- Closes the mouth of a robot joint's housing and gives a rubber sealing lip something smooth to slide on.
- Datum: the housing's mouth face, 150 mm outside, 144 mm bore, 10 mm deep, with a 0.5 mm chamfer.
- In the bore: a groove 0.7 mm deep, from 6.5 to 9 mm inside the face. At the port side, a half-round notch of 2 mm radius, centred 71.5 mm from the axis and running 3 mm in from the face.
- A 118 mm neck turns through the middle at up to 20 rpm.
- The lip runs on a 149 mm diameter, from 0.55 mm in front of the face outward, pressing with 0.03 N/mm.
- A turning clamp passes 1.9 mm in front of the face.
- Grit and splashes outside; no grease on the lip.
- Must come off by hand for service.
- Yearly need: 8,000.

A dry rubber lip wants a smooth, slippery track, and the ring has to snap in. Acetal does both, and moulding makes track, key and hooks in one shot.

The rim is 149 mm across and 1.5 mm thick, which leaves 0.4 mm to the clamp. Its hole is 118.6 mm, 0.3 mm clear of the neck all round. A 9 mm skirt, 143.8 mm outside, centres the ring in the bore.

Two hooks, each 8 mm wide between 1.5 mm slots, are cut out of the skirt. Their barbs bend in 0.5 mm to pass the bore: 1.5 × 1.5 × 0.5 / 6.9² = 2.4% strain, or 2.6% with the hook's curve, which acetal takes for a few fittings. Both sides of the barb are ramped, so a firm pull frees the ring. Radii of 0.8 and 0.6 mm ease the skirt's root. A round key in the notch stops the lip's drag from turning the ring.

The model, in CadQuery:

```python
"""Large slide ring. Its hooks click in under about 70 N, bent by 2.6%, and their ramps let go at 125 N for service."""

import cadquery as cq

LAND_IN = 0.5  # the rim of a slide ring or tube end lies so far inside the barrel
WALL = 3
RING_T, RING_PLAY, RING_SKIRT, RING_FIT, RING_KEY = 1.5, 0.3, 9, 0.1, 2  # slide ring, centred and keyed in the mouth
RING_ROOT_IN, RING_ROOT_OUT = 0.8, 0.6  # radii at the root of its skirt; the outer one lies in the mouth's chamfer
HOOK_WIDTH, HOOK_SLOT, HOOK_CATCH, HOOK_BARB = 8, 1.5, 6.5, 0.5  # its two snap hooks

r = 75  # barrel
neck_r = 59

UP = (True, True, False)


def turned(section):
    """A half section (r, z), revolved about z."""
    return cq.Workplane("XZ").placeSketch(section).revolve(360, (0, 0, 0), (0, 1, 0))


def slide_ring_section():
    """Lies on the housing's mouth, and its rim is the land of the band's lip."""
    inside, land, skirt = neck_r + RING_PLAY, r - LAND_IN, r - WALL - RING_FIT
    points = [
        (inside, -RING_T),
        (land - 0.2, -RING_T),
        (land, -RING_T + 0.2),
        (land, 0),
        (skirt, 0),
        (skirt, RING_SKIRT - 0.4),
        (skirt - 0.4, RING_SKIRT),
        (skirt - RING_T + 0.15, RING_SKIRT),
        (skirt - RING_T, 0),
        (inside, 0),
    ]
    return (
        cq.Sketch()
        .polygon(points + points[:1])
        .vertices(cq.selectors.NearestToPointSelector((skirt, 0, 0)))
        .fillet(RING_ROOT_OUT)
        .reset()
        .vertices(cq.selectors.NearestToPointSelector((skirt - RING_T, 0, 0)))
        .fillet(RING_ROOT_IN)
        .reset()
    )


skirt, barb = r - WALL - RING_FIT, r - WALL + HOOK_BARB
hook_section = cq.Sketch().polygon([
    (skirt - 0.6, HOOK_CATCH - 0.4),
    (barb, HOOK_CATCH + 0.4),
    (barb, HOOK_CATCH + 0.7),
    (skirt - 0.6, RING_SKIRT - 0.1),
    (skirt - 0.6, HOOK_CATCH - 0.4),
])
hooks = turned(hook_section).intersect(
    cq.Workplane("XY").box(HOOK_WIDTH, 2 * r, RING_SKIRT, centered=UP)
)
ring = turned(slide_ring_section()).rotate((0, 0, 0), (0, 0, 1), 45)
slots = (
    cq.Workplane("XY")
    .rarray(HOOK_WIDTH + HOOK_SLOT, 1, 2, 1)
    .rect(HOOK_SLOT, 2 * r)
    .extrude(RING_SKIRT)
)
key = cq.Workplane(
    obj=cq.Solid.makeCone(RING_KEY - 0.2, RING_KEY - 0.3, RING_KEY, pnt=cq.Vector(r - WALL - 0.5, 0, 0))
)

result = ring.union(hooks).cut(slots).union(key)
```
